Please design the left half of a pistol-grip pipette controller's case, split on its mid-plane. Origin: nose axis at the nose's underside; x rearward, z up, in mm.

- Right half: screw holes at (10.5, 10.5), (60, -0.5), (100, -3), (109.5, -85.5); locating rebate 1.1 deep, 0.95 inside the skin.
- Nose head: 16 hexagon on the z axis; must not turn.
- Cell: 14.4 x 52, from x = 31 at z = 19, under a lid sliding 5.
- Display bezel: 22 x 28 at (111.6, 11.5), tilted 44°.
- Triggers: 14 across, along x at z = -16 and -37. Their 8.4 valve barrels end at x = 100.8 and 107.2.
- Upper trigger's switch: on two pegs of the right half about (73.2, -2.25), its near side 6 from the seam. This half keeps it there.
- Pump: raked 17° at (104.4, -66.3).
- Charging studs: x = 99 and 106, z = -96. Plug socket's mouth: (119.1, -99.9), facing down and 13.5° rearward.
- Stand slot: 29.5 wide.

Each trigger may be pushed with 20 N, shared by both halves. Wiped with 70% ethanol. 30,000 yearly.

Nearly everything in the handpiece is located by this half and its partner, so it is a shell full of ribs. Injection-moulded ABS gives those ribs at no extra cost per piece, and 30,000 a year pays for the tool. The ribs stand on the side wall and point at the seam, the way the mould opens.

The outer wall is 2 mm, with 2.5° of draft on the grip's edge. The handle is 14.5 mm deep, which leaves 0.25 mm a side in the stand's slot.

Four 4.6 mm bosses have blind 1.7 mm holes. The screws come from the right, so none shows here. A lip 0.95 mm thick and 1 mm high enters the right half's rebate with 0.1 mm to spare on the outside.

Behind each valve barrel a 1.3 mm rib takes half the trigger's push: 10 N / (2.7 x 1.3 mm) = 2.8 MPa if it bears evenly. Half of a 16.2 mm hexagonal hole keeps the nose head from turning.

The part in CadQuery (millimetres):

```python
"""Left housing."""

import math
import cadquery as cq

TILT, RAKE, DISPLAY_SLOPE = 13.5, 17, 44
HAND = cq.Location((-58, 0, 142.5), (0, 1, 0), TILT)
HALF, WALL, DRAFT, RIB = 14.5, 2, 2.5, 1.3
TOP, BUTT = 28.5, -96
GRIP = [(-HALF, -8, 0), (6, -8, 0), (6, 2, 0), (57.5, -3, 17), (86, BUTT, 0), (129, BUTT, 0), (113.5, -44, 70), (104.5, -24, 45),
        (102.5, -8.5, 8), (124.5, -1, 0), (94, TOP, 0), (-HALF, TOP, 22)]
RING_D, RING_H = 35, 7.4
GROOVES, GROOVE_TOP, GROOVE_PITCH, GROOVE_W, GROOVE_DEEP = 8, -42.7, 5.7, 2.8, 0.6
CASE_SCREWS, PILOT = [(10.5, 10.5), (60, -0.5), (100, -3), (109.5, -85.5)], 1.7
LID_FRONT = 17.5
LID_EDGE = 21.7
LID_TRAVEL = 5
PEGS, PEG_D, HOOK_Y, HOOK_T = [(33, 18.6), (78, 18.6)], 2.2, 7.5, 2
CATCH = (45, 17.3)
JAW_L = 13
LID_STOP = CATCH[0] + JAW_L + 2.3 + LID_TRAVEL  # a rib of the cell's bed ends the lid's slide where it lifts off
CELL_D, CELL_L, CELL_X, CELL_Z = 14.4, 52, 31, 19  # 14500 with its protection board
DISPLAY = cq.Location((111.6, 0, 11.5), (0, 1, 0), DISPLAY_SLOPE) * cq.Location((0, 0, 0), (0, 0, 1), 90)
BEZEL_W = 22
BEZEL_L = 28
BEZEL_Z = -1.75
TAB_X, TAB_Y, TAB_T = 12.2, (-7, 12), 1.4  # the bezel's tabs, caught in slots of both halves
BOARD_W, BOARD_Y, BOARD_T, BOARD_Z = 23.4, (-10.5, 20), 1.2, -5.9
TRIGGER_PITCH = 21
TRIGGER_D = 14
STROKE = 10
RIM_T = 1.5
STAGGER = TRIGGER_PITCH * math.tan(math.radians(RAKE))
UPPER = cq.Location((66.5, 0, -16))
LOWER = UPPER * cq.Location((STAGGER, 0, -TRIGGER_PITCH))
BARREL_D = 8.4
BLOCK_END = 34.3
SWITCH_Y = 6
SWITCH = UPPER * cq.Location((6.7, SWITCH_Y, 13.75))
PUMP = cq.Location((104.4, 0, -66.3), (0, 1, 0), -RAKE)
PLATE = 21
CHAMBER_T = 5.2
HEAD_T = 2
STACK_X = -12
STACK = cq.Location((STACK_X, 0, -PLATE / 2), (0, 1, 0), -90) * cq.Location((0, 0, 0), (0, 0, 1), -90)
BUFFER_Y, BUFFER_T, BUFFER_SQUEEZE = -6.2, 3, 0.4
NECK_AF = 16
DOCK, LUG = cq.Location((34.5, 0, 16.4)), 11  # the underside of the handle's lug, in the stand's frame; HAND is this part's place there
STUDS = (99, 106)
SIDE = cq.Location(cq.Plane.named("XZ"))  # z runs from the seam to the side wall


def up(z):
    return cq.Location((0, 0, z))


def outline(corners, inset=0):
    """The edges round anticlockwise corners, which may carry a radius."""
    points = [cq.Vector(c[0], c[1], 0) for c in corners]
    bends = []
    for i, corner in enumerate(corners):
        u = (points[i] - points[i - 1]).normalized()
        v = (points[(i + 1) % len(points)] - points[i]).normalized()
        turn = math.atan2(u.cross(v).z, u.dot(v))
        point = points[i] + (v - u) * (inset / math.sin(turn))
        radius = 0
        if len(corner) > 2 and corner[2]:
            radius = corner[2] - math.copysign(inset, inset * turn)
        if radius > 0:
            reach = radius * math.tan(abs(turn) / 2)
            middle = point + (v - u).normalized() * (radius / math.cos(turn / 2) - radius)
            bends.append([point - u * reach, middle, point + v * reach])
        else:
            bends.append([point])
    edges = []
    for bend, following in zip(bends, bends[1:] + bends[:1]):
        if len(bend) == 3:
            edges.append(cq.Edge.makeThreePointArc(*bend))
        edges.append(cq.Edge.makeLine(bend[-1], following[0]))
    return edges


def span(x0, x1, y0, y1):
    return [(x0, y0), (x1, y0), (x1, y1), (x0, y1)]


def prism(corners, place, depth, taper=0, inset=0):
    """The outline drawn out along the z axis of its place, narrowing by taper degrees."""
    near = outline(corners, inset)
    base = cq.Face.makeFromWires(cq.Wire.assembleEdges(near))
    if not taper:
        return cq.Solid.extrudeLinear(base, cq.Vector(0, 0, depth)).moved(place)
    far = [e.moved(up(depth)) for e in outline(corners, inset + depth * math.tan(math.radians(taper)))]
    faces = [base, cq.Face.makeFromWires(cq.Wire.assembleEdges(far))]
    for a, b in zip(near, far):
        if a.geomType() == "LINE":
            loop = [a.startPoint(), a.endPoint(), b.endPoint(), b.startPoint()]
            faces.append(cq.Face.makeFromWires(cq.Wire.makePolygon(loop, close=True)))
        else:
            faces.append(cq.Face.makeRuledSurface(a, b))
    return cq.Solid.makeSolid(cq.Shell.makeShell(faces)).moved(place)


def rib(corners, top, place=cq.Location((0, 0, 0))):
    """A rib of the left half, from the side wall to within top of the seam."""
    return prism(corners, place * SIDE * up(top), HALF - top, -0.6)


def post(across, top, x, z):
    """A round rib."""
    depth = HALF - top
    foot = across / 2 + depth * math.tan(math.radians(0.6))
    return cq.Solid.makeCone(across / 2, foot, depth, cq.Vector(x, -top, z), cq.Vector(0, -1, 0))


def rod(radius, x0, x1, z=0):
    """A cylinder along x."""
    return cq.Solid.makeCylinder(radius, x1 - x0, cq.Vector(x0, 0, z), cq.Vector(1, 0, 0))


def grip(inset):
    """The left half of barrel and handle, inset from its skin."""
    body = cq.Workplane(obj=prism(GRIP, SIDE, HALF - inset, DRAFT, inset))
    for x, z, radius in ((50, TOP, 14), (120, -70, 9), (78, -70, 6)):  # crown, palm, fingers
        nearest = cq.selectors.NearestToPointSelector((x, -HALF, z))
        body = body.faces("<Y").edges(nearest).fillet(radius - inset)
    for x, z, radius in ((110, 13, 1.5), (105, BUTT, 3)):  # round the display and the butt
        if radius > inset:
            nearest = cq.selectors.NearestToPointSelector((x, -3, z))
            body = body.faces(nearest).edges("not >Y").fillet(radius - inset)
    return body.cut(prism(span(-20, 7, -10, 3), SIDE, HALF))


def ring(inset):
    """The left half of the ring over the nose."""
    body = cq.Workplane("XY").circle(RING_D / 2 - inset).extrude(RING_H)
    if not inset:
        body = body.faces(">Z").edges().fillet(1.2)
    return body.intersect(prism(span(-20, 20, inset, RING_H - inset - 0.1), SIDE, 20, 0.6))


def skin():
    """The left half's outside: grooved palm, ring and socket lug."""
    grooves = (
        cq.Workplane("XZ")
        .pushPoints([(115 + k * GROOVE_PITCH * math.tan(math.radians(RAKE)), GROOVE_TOP - k * GROOVE_PITCH) for k in range(GROOVES)])
        .slot2D(24, GROOVE_W)
        .extrude(HALF + 1, both=True)
        .cut(grip(GROOVE_DEEP))
    )
    return (
        grip(0)
        .union(ring(0))
        .union(prism(span(-LUG / 2, LUG / 2, 0, 7), lug * SIDE, LUG / 2, 1))
        .cut(grooves)
    )


def bezel_outline(draft=0):
    x, y = BEZEL_W / 2, BEZEL_L / 2
    return [(-x, -y, 5), (x, -y - 2 * draft, 5), (x, y + 2 * draft, 1.5), (-x, y, 1.5)]


def board_outline():
    x, (y0, y1) = BOARD_W / 2, BOARD_Y
    return [(3 - x, y0), (x - 3, y0), (x, y0 + 3), (x, y1 - 6), (x - 6, y1), (6 - x, y1), (-x, y1 - 6), (-x, y0 + 3)]


def make_stud(x, play=0):
    """The wall of the butt lies in its waist."""
    r, waist, low, high = 2 + play, 1.2 + play, 0.8 + play, WALL + 0.15 - play
    return (
        cq.Workplane("XZ", origin=(x, 0, BUTT))
        .polyline([(0, -play), (r, -play), (r, low), (waist, low), (waist, high), (r, high), (r, 2.9), (0.6, 2.9), (0.6, 4.5), (0, 4.5)])
        .close()
        .revolve(360, (0, 0, 0), (0, 1, 0))
    )


lug = HAND.inverse * DOCK

ribs = []
for place in (UPPER, LOWER):
    ribs += [rib(span(-8, 0, z, z + RIB), 0, place) for z in (7.3, -7.3 - RIB)]  # stop the trigger's rim
    ribs.append(rib(span(-5, STROKE + RIM_T / 2, -1.15 - RIB, -1.15), 7.3, place))  # carries the trigger's ear
    ribs.append(rib(span(27.5, 27.5 + RIB, -5.4, 5.4), 1.5, place))  # holds the valve's barrel
    ribs.append(rib(span(BLOCK_END - 2.5, 45, -RIB / 2, RIB / 2), 1.5, place))  # takes the trigger's thrust
face = STACK_X - CHAMBER_T - HEAD_T - BUFFER_T + BUFFER_SQUEEZE
ribs.append(rib(span(face - 4, face, -RIB / 2, RIB / 2), 0, PUMP * up(BUFFER_Y - PLATE / 2)))  # presses the pump's buffer
ribs += [rib(span(-15, -15 + RIB, -PLATE - 2, 2), 8.5, PUMP), rib(span(-21.3, -7, -11, -11 + RIB), 8.5, PUMP)]
ribs += [rib(span(5.6, 5.6 + RIB, z, z + 5.5), 4, PUMP) for z in (-5.8, 12.6)]  # catch the motor in a fall
ribs.append(rib(span(-RIB / 2, RIB / 2, 12.9, 19), 1, lug))  # backs the socket
bed = CELL_Z - CELL_D / 2 - 0.15
ribs.append(rib(span(CELL_X - 1.5, CELL_X + CELL_L + 1.5, bed - RIB, bed), 0))
ribs += [rib(span(x, x + RIB, bed - 0.5, 15), 0) for x in (CELL_X - 1.6, CELL_X + 8, LID_STOP, CELL_X + CELL_L + 0.4)]
for y0, y1 in ((-8.5, -4.5), (2, 4), (13.7, 15.7)):  # fingers that grip the board's edge; the first takes the push on a key
    ribs.append(prism(span(y0, y1, BOARD_Z - 2, BEZEL_Z - 0.2), DISPLAY * cq.Location(cq.Plane.named("YZ", (-HALF, 0, 0))), 4))
ribs.append(prism(bezel_outline(), DISPLAY * cq.Location((0, 0, 0), (0, 1, 0), -0.6) * up(BEZEL_Z - 1.3), 1.2, inset=-2))
for x, z in CASE_SCREWS:
    ribs.append(post(4.6, 0, x, z))
for x, z in (*PEGS, CATCH):  # the lid's hooks slide on these
    ribs.append(post(PEG_D, HOOK_Y, x, z))
    ribs.append(rib(span(-1.5, 4, -1.5, 1.5), HOOK_Y + HOOK_T + 0.15, cq.Location((x, 0, z))))
seats = cq.Workplane("XY").newObject(ribs).combine().intersect(grip(WALL / 2))
# reaches across the seam and keeps the upper trigger's switch on the right half's pegs
switch_post = prism(span(-1.4, 1.4, -0.7, 0.7), SWITCH * cq.Location((0, -0.1, 0)) * SIDE, SWITCH_Y + HALF - 1, -0.6)

# left out at the nose, the lid, the display, the contacts and the grooved palm
lip = cq.Workplane(obj=prism(GRIP, SIDE, -1, inset=1.05)).cut(prism(GRIP, SIDE, -1, inset=WALL))
for zone in ((-20, 20, -10, 9), (16, 90, 20, 30), (85, 130, 1, 30), (95, 131, -100, -39)):
    lip = lip.cut(prism(span(*zone), SIDE, -1))

half = skin().cut(grip(WALL)).cut(ring(WALL)).union(seats).union(switch_post).union(lip)

lid_zone = [(LID_FRONT + 1.5, LID_EDGE, 2.5), (110, LID_EDGE), (110, TOP + 2), (LID_FRONT - 0.5, TOP + 2)]
hollows = [
    prism(lid_zone, SIDE, HALF, 0.6, inset=-0.12),
    cq.Workplane("XY", origin=(0, 0, -1)).polygon(6, (NECK_AF + 0.2) / math.cos(math.radians(30))).extrude(4),
    prism(bezel_outline(0.12), DISPLAY * cq.Location((0, 0, 0), (0, 1, 0), 0.6) * up(BEZEL_Z - 0.12), 2.5, inset=-0.1),
    prism(bezel_outline(0.12), DISPLAY * up(BEZEL_Z - 1.7), 2, inset=1.2),
    prism(span(-TAB_X, TAB_X, *TAB_Y), DISPLAY * up(BEZEL_Z - TAB_T - 0.05), TAB_T + 0.1, inset=-0.1),
    prism(board_outline(), DISPLAY * up(BOARD_Z - 0.1), BOARD_T + 0.2, inset=-0.1),
    prism(span(-10.6, 10.6, -10.6, 10.6), PUMP * STACK * up(-3.1), CHAMBER_T + HEAD_T + 3.2),
    prism(span(-3, 3.7, -3.3, 3.3), lug * up(1.15), 8),
    cq.Solid.makeCylinder(2.1, 4, cq.Vector(0, 0, -2), cq.Vector(0, 0, 1)).moved(lug),
]
hollows += [make_stud(x, 0.05) for x in STUDS]
for place in (UPPER, LOWER):
    hollows.append(rod(TRIGGER_D / 2 + 0.2, -15, 0).moved(place))
    hollows.append(rod(BARREL_D / 2 + 0.05, 26, BLOCK_END + 0.05).moved(place))
hollows.append(rod(CELL_D / 2 + 0.1, CELL_X + 2, CELL_X + CELL_L - 2, CELL_Z))
for x, z in CASE_SCREWS:
    hollows.append(cq.Solid.makeCone(PILOT / 2 + 0.05, PILOT / 2 - 0.05, 10.5, cq.Vector(x, 0, z), cq.Vector(0, -1, 0)))
for hollow in hollows:
    half = half.cut(hollow)

result = half
```
